This part carries both arms of a child's arm support from the back of the vest. Take the midpoint between its two hinge pins as datum.

The pins are upright, 6 mm thick, at 60 mm to either side; their screws have shoulders 40 mm long. On each turns a link with a lug 27.2 mm high and 7 mm in radius, from 75° backward to 45° forward of straight out. The link's stop faces lie 60° either side of its middle line, 11.5 to 15.5 mm from the pin. Bushes are 6 × 8 × 6 with flanges 12 × 1.

Towards the child, 16 mm away, are two upright rails 12 mm wide, centred 14 mm to either side. They have M4 threads every 20 mm in four rows, and we want a choice of heights.

Each hinge sees 12 N m of tipping, and 7.4 N m on its stops. We build 15 a year.

Tipping governs. A fork 40 mm high puts the bushes 34 mm apart, so 12 N m becomes 350 N on each. The two forks are joined by a beam 12 mm thick, hollow between walls of 3.4 mm: a closed box resists twist at little weight. The hollow's roof is gabled, so it prints without support inside.

I print it in ABS on edge with the pins upright, because the stop loads then press along the layers. At 13 mm from the pin, 7.4 N m is 570 N, so each fork widens into wings that meet the link over its height. Both ears are reamed in line after printing.

The foot is 38 mm wide and lies on both rails. A tongue 15.6 mm wide drops into the 16 mm between them and locates it sideways. Four M4 screws use two rows of the four, which gives three heights. Their heads are sunk, with 10.5 mm of plastic under them.

CAD program (FreeCAD, mm):

```python
"""Back bridge."""

import math

import FreeCAD as App
import Part
from FreeCAD import Vector

RIGHT, LEFT = -1, 1  # the wearer's sides, along x
TRAVEL = {"back hinge": (-75, 45)}
PLAY = 0.5  # between printed faces that move
FIT = 0.2  # between printed faces that locate
LEAD_IN = 0.3
END_PLAY = 0.2
HINGE_BUSH = {"seat": 8, "length": 6, "flange": 12, "flange_t": 1}
CLEAR_M4 = 4.5
BACK_Y = 63.6
BACK_T = 4.4
RAIL_X = 14
RAIL_W = 12
RAIL_H = 11
RAIL_PITCH = 20
RAIL_ROWS = 4
BRIDGE_X, BRIDGE_Y, BRIDGE_GRIP, BRIDGE_TONGUE, BRIDGE_WINDOW = 60, 95, 10.5, 3, (13, 15)
LINK_T = 12
LUG_R = 7
BACK_FORK_H, BACK_FORK_R = 40, 11  # the fork's height, and the radius of its cheeks
WING_ANGLE, WING_TIP_R = 60, 1  # from the lug's middle line to each face
WING_R = 15.5
WING_RUN = 18
LINK_WALL = 3.4
LINK_RIDGE = 2
CHEEK = HINGE_BUSH["length"] + 2 * END_PLAY - PLAY  # the lug runs on the ends of the bushes
HEAD_ROOM = 8

X, Y, Z = Vector(1, 0, 0), Vector(0, 1, 0), Vector(0, 0, 1)


def polar(radius, angle):
    a = math.radians(angle)
    return Vector(radius * math.cos(a), radius * math.sin(a), 0)


def prism(points, direction):
    return Part.Face(Part.makePolygon(points + points[:1])).extrude(direction)


def cut_bore(part, mouth, diameter, depth):
    """A flat-bottomed bore with a lead-in."""
    r = diameter / 2
    bore = Part.makeCylinder(r, depth, Vector(0, 0, -depth))
    lead_in = Part.makeCone(r, r + LEAD_IN, LEAD_IN, Vector(0, 0, -LEAD_IN))
    return part.cut(bore.fuse(lead_in).transformed(mouth.toMatrix()))


def both_ends(middle, length):
    return [middle * App.Placement(Vector(), App.Rotation(X, turn))
            * App.Placement(Vector(0, 0, length / 2), App.Rotation()) for turn in (0, 180)]


def cut_bush_seat(part, mouth, bush, sunk, depth):
    """The bore for a flanged bush, and a recess in which its flange's face lies so far sunk."""
    floor = sunk + bush["flange_t"]
    part = cut_bore(part, mouth, bush["flange"] + 2 * FIT, floor)
    seat = mouth * App.Placement(Vector(0, 0, -floor), App.Rotation())
    return cut_bore(part, seat, bush["seat"], depth - floor)


def fork_faces(travel):
    """The angles at which a fork's two faces meet the wings of the next link."""
    low, high = travel
    return low - WING_ANGLE, high + WING_ANGLE


def wings(first, second, height, reach=WING_R, run=WING_RUN, width=LINK_T):
    """The end of a piece that runs along X from a hinge's pin. Its stop faces lie at the two angles."""
    tips = polar(reach, first), polar(reach, second)
    outline = [Vector(), tips[0], Vector(run, -width / 2, 0), Vector(run, width / 2, 0), tips[1]]
    solid = prism([p - Z * (height / 2) for p in outline], Z * height)
    edges = [e for e in solid.Edges if any((e.CenterOfMass - tip).Length < 0.01 for tip in tips)]
    return solid.makeFillet(WING_TIP_R, edges)


def fork_wings(travel, height):
    """For a fork whose beam runs along X from the pin."""
    low, high = fork_faces(travel)
    return wings(high - 180, low + 180, height)


def fork_room(travel, height):
    """What the next link's lug and wings sweep between the cheeks."""
    start, end = fork_faces(travel)
    base = Vector(0, 0, -height / 2)
    sector = Part.makeCylinder(WING_R, height, base, Z, end - start)
    sector.rotate(Vector(), Z, start)
    return Part.makeCylinder(LUG_R + PLAY, height, base).fuse(sector)


def cut_fork(part, place, height, travel):
    part = part.cut(fork_room(travel, height - 2 * CHEEK).transformed(place.toMatrix()))
    for mouth in both_ends(place, height):
        part = cut_bush_seat(part, mouth, HINGE_BUSH, END_PLAY, height / 2)
    return part


def cut_hollow(part, start, end, height):
    """The room inside the beam, between two points along X. It is gabled, and prints without support."""
    y, z, ridge = LINK_T / 2 - LINK_WALL, height / 2 - LINK_WALL, LINK_RIDGE / 2
    eaves = z - 1.5 * (y - ridge)
    section = [(-y, -z), (y, -z), (y, eaves), (ridge, z), (-ridge, z), (-y, eaves)]
    return part.cut(prism([start + Vector(0, *p) for p in section], end - start))


RAIL_HOLES = [(side * RAIL_X, (0.5 - row) * RAIL_PITCH) for row in range(RAIL_ROWS) for side in (RIGHT, LEFT)]
BRIDGE_FOOT = BACK_Y + BACK_T + RAIL_H - BRIDGE_Y

# Its foot lies on both rails, all round the screws, and a tongue locates it between them
bottom = -BACK_FORK_H / 2
foot_w = 2 * RAIL_X + RAIL_W - 2
beam = Part.makeBox(2 * BRIDGE_X, LINK_T, BACK_FORK_H, Vector(-BRIDGE_X, -LINK_T / 2, bottom))
foot = Part.makeBox(foot_w, -BRIDGE_FOOT, BACK_FORK_H, Vector(-foot_w / 2, BRIDGE_FOOT, bottom))
bridge = beam.fuse(foot).removeSplitter()
corners = [e for e in bridge.Edges
           if abs(abs(e.CenterOfMass.x) - foot_w / 2) < 0.01 and abs(e.CenterOfMass.y + LINK_T / 2) < 0.01]
bridge = bridge.makeFillet(4, corners)

stops = fork_wings(TRAVEL["back hinge"], BACK_FORK_H)
bridge = bridge.multiFuse([
    Part.makeCylinder(BACK_FORK_R, BACK_FORK_H, Vector(-BRIDGE_X, 0, bottom)),
    Part.makeCylinder(BACK_FORK_R, BACK_FORK_H, Vector(BRIDGE_X, 0, bottom)),
    stops.translated(Vector(-BRIDGE_X, 0, 0)),
    stops.mirror(Vector(), X).translated(Vector(BRIDGE_X, 0, 0)),
])

window_w, window_h = BRIDGE_WINDOW
window_y = (BRIDGE_FOOT + LINK_T / 2) / 2 - 1
window = Part.makeBox(window_w, window_h, BACK_FORK_H, Vector(-window_w / 2, window_y - window_h / 2, bottom))
window = window.makeFillet(3, [e for e in window.Edges if abs(e.CenterOfMass.z) < 0.01])
bridge = bridge.cut(window).removeSplitter()

rims = [e for e in bridge.Edges if abs(e.CenterOfMass.z) > BACK_FORK_H / 2 - 0.01]
bridge = bridge.makeChamfer(PLAY, rims)

tongue_h = BACK_FORK_H - 2
root = (2 * RAIL_X - RAIL_W - 2 * FIT) / 2
tip = root - BRIDGE_TONGUE / math.tan(math.radians(85))
tongue = prism([Vector(-root, BRIDGE_FOOT, -tongue_h / 2),
                Vector(-tip, BRIDGE_FOOT - BRIDGE_TONGUE, -tongue_h / 2),
                Vector(tip, BRIDGE_FOOT - BRIDGE_TONGUE, -tongue_h / 2),
                Vector(root, BRIDGE_FOOT, -tongue_h / 2)], Z * tongue_h)
bridge = bridge.fuse(tongue)

for side in (RIGHT, LEFT):
    turn = App.Rotation(Z, 180) * App.Rotation(Y, 90 + 90 * side)
    place = App.Placement(Vector(side * BRIDGE_X, 0, 0), turn)
    bridge = cut_fork(bridge, place, BACK_FORK_H, TRAVEL["back hinge"])
bridge = bridge.removeSplitter()

for side in (RIGHT, LEFT):
    bridge = cut_hollow(bridge, Vector(side * (RAIL_X + HEAD_ROOM), 0, 0),
                        Vector(side * (BRIDGE_X - BACK_FORK_R - 2), 0, 0), BACK_FORK_H)

depth = LINK_T / 2 - BRIDGE_FOOT
for x, z in RAIL_HOLES[:4]:
    mouth = Vector(x, LINK_T / 2, z)
    bridge = bridge.cut(Part.makeCylinder(HEAD_ROOM / 2, depth - BRIDGE_GRIP, mouth, -Y))
    bridge = bridge.cut(Part.makeCylinder(CLEAR_M4 / 2, depth + 1, mouth, -Y))

result = bridge
Part.show(result)
```
